Thirty a year are needed of the cap that closes one side of a crawler track's gear head. It holds one of the output shaft's two bearings, 15 × 28 × 7, and a lip seal, 15 × 24 × 5, against mud and water.

Take the cap's outer face as datum. The bearing's outer side lies 6 mm in, with a 0.5 mm pack of shims outside it that the cap must back. A cup-shaped sprocket turns round the cap with an inside diameter of 46 mm, and its floor runs 0.5 mm off the face, so nothing may stand out there. The gear head offers a round opening and a flat seat 3 mm in. Loads are about 600 N across the shaft and 210 N outward along it. The cap comes off whenever the gears are shimmed.

The sprocket leaves no room for screw heads, either round the cap or on its face. So the cap is itself the screw: an M40 × 1 thread draws its flange onto the gear head's seat. It also takes the 210 N of outward thrust.

I turn it from stainless 304, which stands the mud. Bearing seat and seal bore are cut in one clamping, so they run true to each other.

The flange is 45 mm across, half a millimetre clear of the sprocket all round, and 3 thick. Behind it a 38 mm groove, 2.5 wide, holds an O-ring and gives the thread its run-out.

The bearing seat is 28.01 mm, a sliding fit on the ring that stands still, so the cap screws home freely. Its floor lies 5.5 mm in and backs the shims. The seal sits in the 24 mm bore outside. Two shallow 3 mm holes take a pin spanner.

The part in FreeCAD (millimetres):

```python
"""Bearing cap. Screws into the gear head (M40 x 1) and carries its second bearing and seal."""

import math
import FreeCAD as App
import Part
from FreeCAD import Vector

SLIP = 0.01  # only the turning ring of a bearing is pressed: the standing one slides, with this play (H7 or g6)
BEVEL_SHIM = 0.5
BEARING_IN = 12.5
BEARING_OUT = 19.5
BOSS_END = 25.5
BOSS_R = 22.5
BEARING_STOP = BEARING_OUT + BEVEL_SHIM
CAP_FLANGE = 3
CAP_RELIEF = 2.5
CAP_THREAD = 40


def polar(r, angle):
    return r * math.cos(math.radians(angle)), r * math.sin(math.radians(angle))


def circle_of(r, count, start=0):
    return [polar(r, start + 360 * k / count) for k in range(count)]


def half_section(*points):
    """The sketch of a turned piece on XZ through (r, z), or (r, z, chamfer)."""
    corners = [Vector(p[0], 0, p[1]) for p in points]
    path = []
    for k, at in enumerate(corners):
        chamfer = points[k][2] if len(points[k]) > 2 else 0
        if chamfer:
            back = (corners[k - 1] - at).normalize()
            on = (corners[(k + 1) % len(corners)] - at).normalize()
            path += [at + back * chamfer, at + on * chamfer]
        else:
            path.append(at)
    return Part.Face(Part.makePolygon(path + [path[0]]))


floor, end = BOSS_END - BEARING_STOP, BOSS_END - BEARING_IN - 1
cap = half_section(
    (12, 0, 0.5),
    (BOSS_R, 0, 0.5),
    (BOSS_R, CAP_FLANGE),
    (19, CAP_FLANGE),
    (19, CAP_FLANGE + CAP_RELIEF),
    (CAP_THREAD / 2, CAP_FLANGE + CAP_RELIEF),
    (CAP_THREAD / 2, end, 0.7),
    (14 + SLIP / 2, end, 0.4),
    (14 + SLIP / 2, floor),
    (12, floor),
).revolve(Vector(0, 0, 0), Vector(0, 0, 1), 360)

for x, y in circle_of(16.5, 2):  # for a pin spanner
    cap = cap.cut(Part.makeCylinder(3 / 2, 1.8, Vector(x, y, 0)))

result = cap
Part.show(result)
```
